Two of these work side by side in the little finger and curl its tip as the middle joint bends.

Each connects two 2 mm steel pins whose axes are 20.84 mm apart: one fixed in the finger's first link, the other in a lever on the fingertip. The link must turn freely on both.

The pair shares a slot 4.2 mm wide with the lever, which is 1.52 mm thick and stands in the middle. One link goes on each side of it.

With 8 N on the fingertip, each link takes about 25 N in compression. The joint is greased and open, used indoors. Sixty a year.

Room settles the thickness. The slot less the lever leaves (4.2 - 1.52) / 2 = 1.34 mm for each link, and 1.21 mm sheet leaves 0.13 mm of side play in all.

That thin plate must still be a bearing on steel pins, so I choose phosphor bronze and no bush. Both eyes are 2.03 mm with a 1.9 mm outer radius, a wall of 0.9 mm. The bearing pressure is only 25 / (2 × 1.21) = 10 MPa.

The shank narrows to 2.3 mm and blends into the eyes with 3 mm radii. Buckling needs about π² × 110,000 × 0.34 / 20.8² = 850 N, so strength is no concern.

The outline is cut by laser, and both eyes are drilled and reamed in a jig to hold their spacing. The body is nickel-plated with the eyes masked.

CAD program (OpenSCAD, mm):

```openscad
// Little tip link.

$fn = 96;

MIDDLE = 22;  // length of the little finger's middle link
FREE = 2.03;
TIP_ANCHOR = [3.5, 100];  // the tip links' pins in the first link and in the tip lever
TIP_CRANK = [3.8, -135];
TIP_LINK_T = 1.21;
EYE_R = 1.9;
TIP_LINK_W = 2.3;

// y and z of a pin at that radius, turned from z toward the palm.
function polar(radius, angle) = [-radius * sin(angle), radius * cos(angle)];

function link_length(length, anchor, crank) =
    norm(polar(crank[0], crank[1]) + [0, length] - polar(anchor[0], anchor[1]));

// A link between two eyes, along v.
module bone(length, width) {
    blend = 3;
    offset(r = -blend) offset(r = blend) {
        for (v = [0, length])
            translate([0, v]) circle(r = EYE_R);
        translate([-width / 2, 0]) square([width, length]);
    }
}

// Extrudes a sketch in y and z along x, over a width that is centred on the origin.
module across(width) {
    rotate([90, 0, 90])
        linear_extrude(height = width, center = true)
            children();
}

// Holes along x, right through, at [y, z].
module cross_holes(d, points) {
    for (p = points)
        translate([0, p[0], p[1]])
            rotate([0, 90, 0])
                cylinder(d = d, h = 200, center = true);
}

length = link_length(MIDDLE, TIP_ANCHOR, TIP_CRANK);

difference() {
    across(TIP_LINK_T) bone(length, TIP_LINK_W);
    cross_holes(FREE, [[0, 0], [0, length]]);
}
```
